Design the rim for the driven wheels of an outdoor robot cart. The tyre is foam-filled and can't be levered over a flange.
- Tyre: 200 x 50 mm, bead bore 91 mm, 38 mm wide over the beads when free. It should be stretched about 1 mm in diameter and squeezed about 2 mm in width.
- Hub: 33.9 mm spigot. Beside the wheel's middle, its 67.5 mm flange has four M5 threads on a 54 mm circle. The M5 x 12 screws need 6 mm of thread there.
- Torque: 16.6 N m at peak.
- Side blow from a kerb: 480 N at the tread.
- Wet pavements, and tyres changed with hand tools.
- Two wheels a cart, one cart a year.

Since the tyre won't stretch over a flange, the rim is split at the wheel's middle. Both halves are the same piece, so a cart takes four. Each is turned from a 6061 slug and drilled in a jig. For four pieces, press tools would make no sense.

The half is a cup with 3 mm walls. Its 92 mm seat stretches the 91 mm bead, and the 104 mm flange starts 18 mm from the middle, so two halves squeeze the beads from 38 to 36 mm. The 86 mm inside leaves room for the hub's flange.

A 34 mm hole centres both halves on the spigot, and four 5.5 mm holes take the screws. Two 3 mm discs leave 6 mm of the M5 x 12 for the thread. The peak torque is about 154 N a screw, even without friction. The side blow gives 48 N m, about 630 N of pull on each of two screws.

The model, in CadQuery:

```python
"""Rear rim."""

import cadquery as cq

RIM_T = 3
REAR_RIM = dict(seat=92, flange=104, depth=21, hole=34, pcd=54, screw=5)
CLEAR = {3: 3.4, 4: 4.5, 5: 5.5, 6: 6.6, 8: 9}


def rim_section(rim):
    """One half of a split rim; z = 0 is the wheel's middle plane."""
    hole, seat, flange = rim["hole"] / 2, rim["seat"] / 2, rim["flange"] / 2
    inside, depth = seat - RIM_T, rim["depth"]
    return [
        (hole, 0.3),
        (hole + 0.3, 0),
        (seat - 0.5, 0),
        (seat, 0.5),
        (seat, depth - RIM_T),
        (flange - 0.5, depth - RIM_T),
        (flange, depth - RIM_T + 0.5),
        (flange, depth - 0.8),
        (flange - 0.8, depth),
        (inside + 1, depth),
        (inside, depth - 1),
        (inside, RIM_T),
        (hole + 0.3, RIM_T),
        (hole, RIM_T - 0.3),
    ]


rim = REAR_RIM

half = (
    cq.Workplane("XZ")
    .polyline(rim_section(rim))
    .close()
    .revolve(360, (0, 0, 0), (0, 1, 0))
)

screw_holes = (
    cq.Workplane("XY")
    .polarArray(rim["pcd"] / 2, 45, 360, 4)
    .circle(CLEAR[rim["screw"]] / 2)
    .extrude(RIM_T + 1)
)

result = half.cut(screw_holes)
```
